- Holds the upper edge of a robot's removable ABS body panel to a round deck. Two per panel, 800 a year.
- Deck: 3 mm thick, rim radius 124. A slot 19 mm wide runs through it from radius 100.5 to 106.
- Panel: its inside is a cone, radius 149 at the level of the deck's upper face, narrowing by 1.13 mm per mm of height.
- Two blind 4 mm holes in the panel, 8 mm apart and 0.6 mm deep before the drill's point, mark the clip's place. They lie at radius 144.8, 3.6 mm above the deck.
- The panel moves straight in along its own middle, which lies 22.5 degrees round the axis from each clip, and must find the deck if it arrives slightly high or low.
- Each clip holds at least 20 N, and lets go by hand below 50 N.

The clip is printed in ABS because the panel is ABS, and solvent cement then joins the two. Its back follows the cone, and two 3.8 mm pegs drop into the panel's holes, so no gluing jig is needed.

It is a fork, 16 mm wide to fit the slot with room to spare. The upper jaw is rigid and rests on the deck. Its sloped nose leads the rim in. Below runs a springy prong, 2.4 mm thick at its root and thinner toward the tip.

A ridge on the prong rises 1.2 mm into the slot. It sits about 20 mm from the root, so snapping in strains the ABS by roughly 1.5 × 2.4 × 1.2 / 19.8² = 1.1 %. That holds for a smooth root. A sharp corner on the deck's side of the root, just where the bending pulls, would about double the strain. So that corner has a radius of 1.2 mm, half the prong's thickness, which leaves about 1.2 × 1.1 = 1.3 %. The deck's rim still clears it by 0.3 mm. The holding face slopes at 45 degrees, so a pull cams it out. I expect release at 25 to 40 N, to be tested.

The clip is printed lying on its side. The layers then run along the prong, and bending doesn't peel them apart.

CAD program (build123d, mm):

```python
"""Top clip. The deck's axis is z, and its upper face lies at z = 789. The clip stands on +x, and its prong points to the axis."""

import math
from functools import cache
from build123d import *

WALL = 3.2  # ABS sheet as formed
BODY_R, BELLY_Z, FLANK_R = 277, 145, 1900  # the flank is one arc, widest at the belly
CREASE_Z = 775
CREASE_R = 8
SHOULDER, SHOULDER_BLEND, CROWN_R = (87, 848), 200, 61  # end of the shoulder cone; flat top under the neck
GLUE = 0.1  # bond line
BLOCK_W = 20
TOP_CLIP_W = 16
CLIP_H = 14
CLIP_JAW = 12
CLIP_PLAY = 0.6
PRONG_T = 2.4
PRONG_L = 25
CATCH = 1.2
CATCH_AT = 18
DIMPLE_D, DIMPLE_DEEP, DIMPLE_PITCH = 4, 0.6, 8  # two blind holes in the panel take each block's pegs
DIMPLE_ZS = {"sill": 88, "waist": 435, "heel": 458, "top": 795}
DECK_T = 3
TOP_Z = 789
TOP_R = 124
PILLAR_L = 70
CUT = Mode.SUBTRACT


def sin(degrees):
    return math.sin(math.radians(degrees))


def cos(degrees):
    return math.cos(math.radians(degrees))


def tan(degrees):
    return math.tan(math.radians(degrees))


def nearest(shapes, point):
    return min(shapes, key=lambda s: (s.center() - Vector(point)).length)


def outline(points, plane=Plane.XY):
    """A closed sketch through points; a third number rounds that corner."""
    with BuildSketch(plane) as sketch:
        with BuildLine():
            Polyline(*[p[:2] for p in points], close=True)
        make_face()
        for x, y, r in (p for p in points if len(p) == 3):
            fillet(nearest(sketch.vertices(), (x, y)), r)
    return sketch.sketch


def turned(points):
    """The half section (radius, z) of a turned piece."""
    return outline(points, Plane.XZ)


def flank(z, inset=0):
    """The body's radius at height z, below the crease."""
    return BODY_R - FLANK_R + math.sqrt((FLANK_R - inset) ** 2 - (z - BELLY_Z) ** 2)


def on_skin(across, z):
    """A place on a panel that faces +x; its z is the outward normal, and its y points up the flank or the shoulder."""
    if z < CREASE_Z:
        r, lean = flank(z), math.degrees(math.asin((z - BELLY_Z) / FLANK_R))
    else:
        lean = math.degrees(math.atan2(flank(CREASE_Z) - SHOULDER[0], SHOULDER[1] - CREASE_Z))
        r = flank(CREASE_Z) - (z - CREASE_Z) * tan(lean)
    return Rot(0, 0, math.degrees(math.asin(across / r))) * Plane((r, 0, z), x_dir=(0, 1, 0), z_dir=(cos(lean), 0, sin(lean))).location


CROWN_Z = TOP_Z + PILLAR_L + WALL


@cache
def bell(inset=0):
    """Half section of the body, or of what lies that far inside it."""
    crease = (flank(CREASE_Z), CREASE_Z)
    with BuildSketch() as section:
        with BuildLine():
            ThreePointArc((flank(0), 0), (BODY_R, BELLY_Z), crease)
            Polyline(crease, SHOULDER, (CROWN_R, CROWN_Z), (-20, CROWN_Z), (-20, 0), (flank(0), 0))
        make_face()
        for corner, r in ((crease, CREASE_R), (SHOULDER, SHOULDER_BLEND), ((CROWN_R, CROWN_Z), CREASE_R)):
            fillet(nearest(section.vertices(), corner), r)
        if inset:
            offset(amount=-inset, kind=Kind.INTERSECTION)
        split(bisect_by=Plane.YZ)
    *others, arc = section.edges().sort_by(lambda edge: edge.length * (edge.geom_type == GeomType.CIRCLE))
    return Face(Wire([*others, Edge.make_spline([arc @ (k / 16) for k in range(17)], [arc % 0, arc % 1])]))  # as a spline, since the arc's centre lies beyond the axis


def hull(inset, low, high, wall=None, section=bell):
    """The body between two heights: solid, or a wall of that thickness."""
    outside, inside = section(inset), wall and section(inset + wall)
    with BuildPart() as body:
        with BuildSketch(Plane.XZ):
            add(outside)
            if wall:
                add(inside, mode=CUT)
            with Locations((0, low)):
                Rectangle(2 * BODY_R, high - low, align=Align.MIN, mode=Mode.INTERSECT)
        revolve(axis=Axis.Z)
    return body.part.rotate(Axis.Z, 180)


def pegs(kind):
    """Where the two pegs of a block stand on the inside of a panel; z points into the wall."""
    return [on_skin(s * DIMPLE_PITCH / 2, DIMPLE_ZS[kind]) * Pos(0, 0, -WALL) for s in (-1, 1)]


def drill_point(play=0):
    """What a drill leaves of a dimple, or the peg that sits in it with that play"""
    r, deep = DIMPLE_D / 2 - play, DIMPLE_DEEP - play
    tip = [(r / 2, deep + r / 2 / tan(59)), (0, deep + r / 2 / tan(59))] if play else [(0, deep + r / tan(59))]
    with BuildPart() as point:
        revolve(turned([(0, -2), (r, -2), (r, deep), *tip]), Axis.Z)
    return point.part


def block(kind, points, width=BLOCK_W):
    """A block of that side view (radius, z), whose outer face follows the inside of the panels"""
    peg = drill_point(GLUE)
    with BuildPart() as body:
        extrude(turned(points), width / 2, both=True)
        add(hull(WALL + GLUE, min(p[1] for p in points) - 5, max(p[1] for p in points) + 5), mode=Mode.INTERSECT)
        with Locations(*pegs(kind)):
            add(peg)
    return body.part


kind = "top"
edge = TOP_R
deck = TOP_Z
reach = TOP_R + 26
width = TOP_CLIP_W

web, under, catch, tip = edge + CLIP_PLAY, deck - DECK_T, edge - CATCH_AT, edge - PRONG_L
face, back = under - CLIP_PLAY, under - CLIP_PLAY - PRONG_T
jaw = [(reach, deck + CLIP_H), (edge, deck + CLIP_H), (edge - CLIP_JAW, deck + 6), (edge - CLIP_JAW, deck + 1.5), (edge - CLIP_JAW + 3, deck), (web, deck)]
prong = [(web, face, PRONG_T / 2), (catch, under), (catch - CATCH, under + CATCH), (catch - CATCH - 1, under + CATCH), (tip, under - 0.7), (tip, under - 1.7), (web, back, 3)]  # its root is round on both sides, since it bends there

result = block(kind, jaw + prong + [(web + 4, back - 4), (reach, back - 4)], width)
```
